The camera bracket on the robot's forearm needs support from the boom, a 50 mm square 6061 tube. The bracket's far edge is screwed to the tool rail, which runs parallel to the boom. The bracket's upright flange stands parallel to the boom's side, 46 mm away, and has two 9 mm holes 110 mm apart, with their centres 9 mm below the boom's top face. At each hole we need something that reaches from the boom to the flange and takes an M8 × 20 screw. The screw first passes 8 mm of cap and flange.

Watch the actuator tube that runs along the boom in between. Its top lies 9 mm below the line of the hole centres.

Bracket, camera head and pan drive weigh about 4 kg; reckon with 3 g of shock. The bracket must come off for service, but the support can stay on the boom for good. 50 pieces a year, used outdoors.

Since the support may stay on the boom, a plain round stud welded to it is enough. It is turned from 6061-T6, which welds to the boom's own alloy, and is painted with it.

The length is the full 46 mm gap, so the flange pulls up flat against the stud's end. The diameter is limited by the actuator tube, 9 mm below the axis. A 16 mm stud has a radius of 8 mm and clears it by 1 mm; an 18 mm one would touch.

If one stud takes the whole shock, 4 × 9.81 × 3 = 118 N on 46 mm gives 5.4 N m. On a section of 402 mm³ that is about 14 MPa, low even for metal softened by welding.

Above the stud only 1 mm of the boom's side is left, too little for a fillet. The stud is therefore welded round its sides and underneath. A 3 mm fillet over three quarters of the round has a section of about 180 mm³, and the same 5.4 N m puts about 30 MPa on it, which a weld in 6061 bears.

The free end has an M8 thread 18 mm deep. The screw uses 12 mm of it, one and a half diameters, and doesn't bottom. The welded end stays solid.

The part in CadQuery (millimetres):

```python
"""Boom stud."""

import cadquery as cq

PITCH = {3: 0.5, 4: 0.7, 5: 0.8, 6: 1, 8: 1.25, 10: 1.5}
BOOM = 50
BOOM_Y = 58
PAN_FLANGE_Y = -13


def tapped(d, depth):
    """Blind thread down from the origin, with the core hole three pitches deeper."""
    core, floor = (d - PITCH[d]) / 2, depth + 3 * PITCH[d]
    return (
        cq.Workplane("XZ")
        .polyline([(0, 0), (d / 2, 0), (d / 2, -depth), (core, -depth), (core, -floor), (0, -floor - 0.6 * core)])
        .close()
        .revolve(360, (0, 0), (0, 1))
    )


length = BOOM_Y - BOOM / 2 - PAN_FLANGE_Y
stud = (
    cq.Workplane("XY")
    .circle(16 / 2)
    .extrude(length)
    .cut(tapped(8, 18).translate((0, 0, length)))
)

result = stud
```
